A door closes the instrument bay of a floor-standing machine. Positions are from the bay's lower left corner and the frame's front face.

- Bay: 500 mm wide, 712 mm high.
- Two lift-off hinges have their axis 29 mm to the left and 17 mm forward. Their flags, 62.5 mm high from heights 44 and 665, are welded to the door's edge, 7 mm right of the axis.
- The door's face lies 17 mm forward, level with the side panels.
- A magnet meets its back at 512 across, 72 up, 15.5 mm forward.
- A snap-in pull needs a hole 59 x 117 mm centred at 477 across, 344 up.
- The next door begins at 536 across; trim above begins at 763 up.
- Opened by hand, painted, 12 a year.

Face and magnet leave 1.5 mm between them, so the door is 1.5 mm sheet. DC01 folds cleanly, takes paint and holds the magnet. A flat sheet of this size would flap, so all four edges are folded back into a pan 13.5 mm deep. That stops 3.5 mm short of the frame and gives the hinge flags a flange to be welded to.

The pan is 550 x 755 mm. It laps the bay by 20 to 28 mm on every side, which hides the gap without a seal, and leaves 8 mm to the next door. The laser cuts the outline and the pull's hole in one go, and a press brake makes the four bends. A dozen doors a year would never pay for a press tool.

CAD program (CadQuery, mm):

```python
"""Left cabinet door.

The door's spans and the pull's place are in the machine's x and height, where the bay's lower left corner is at (50, 188).
The solid's origin is the middle of the door's face, with y up and z towards the frame.
"""

import cadquery as cq


def middle(span):
    return (span[0] + span[1]) / 2


def length(span):
    return span[1] - span[0]


THIN = 1.5
CORNER_GAP = 0.4

BEZEL_LAP = 1.5
CABINET_DOOR_X, CABINET_DOOR_Z, CABINET_DOOR_DEEP = (28, 578), (165, 920), 13.5
PULL_SIZE, PULL = (62, 120), (527, 532)


def channel(wide, long, deep, t):
    """Sheet on z = 0 along y, with both sides folded up to an inside radius of t."""
    outside = (
        cq.Workplane("XY")
        .box(wide, long, deep, centered=(True, True, False))
        .edges("|Y and <Z")
        .fillet(2 * t)
    )
    inside = (
        cq.Workplane("XY", origin=(0, 0, t))
        .box(wide - 2 * t, long + 2, deep, centered=(True, True, False))
        .edges("|Y and <Z")
        .fillet(t)
    )
    return outside.cut(inside)


def pan(wide, high, deep, t):
    """Sheet on z = 0 with flanges folded up on all sides; wide and high are outside sizes. East and west lap the corners."""
    east_west = channel(wide, high - 4 * t, deep, t)
    north_south = channel(high, wide - 4 * t, deep, t).rotate((0, 0, 0), (0, 0, 1), 90)
    walls = cq.Workplane("XY", origin=(0, 0, 2 * t))
    side_walls = (
        walls.pushPoints([(-(wide - t) / 2, 0), ((wide - t) / 2, 0)])
        .rect(t, high)
        .extrude(deep - 2 * t)
    )
    end_walls = (
        walls.pushPoints([(0, -(high - t) / 2), (0, (high - t) / 2)])
        .rect(wide - 2 * (t + CORNER_GAP), t)
        .extrude(deep - 2 * t)
    )
    return east_west.union(north_south).union(side_walls).union(end_walls)


door = pan(length(CABINET_DOOR_X), length(CABINET_DOOR_Z), CABINET_DOOR_DEEP, THIN)

# The door is seen from the rear, so x runs the other way
pull_opening = (
    cq.Workplane("XY", origin=(0, 0, -1))
    .center(middle(CABINET_DOOR_X) - PULL[0], PULL[1] - middle(CABINET_DOOR_Z))
    .rect(PULL_SIZE[0] - 2 * BEZEL_LAP, PULL_SIZE[1] - 2 * BEZEL_LAP)
    .extrude(THIN + 2)
)

result = door.cut(pull_opening)
```
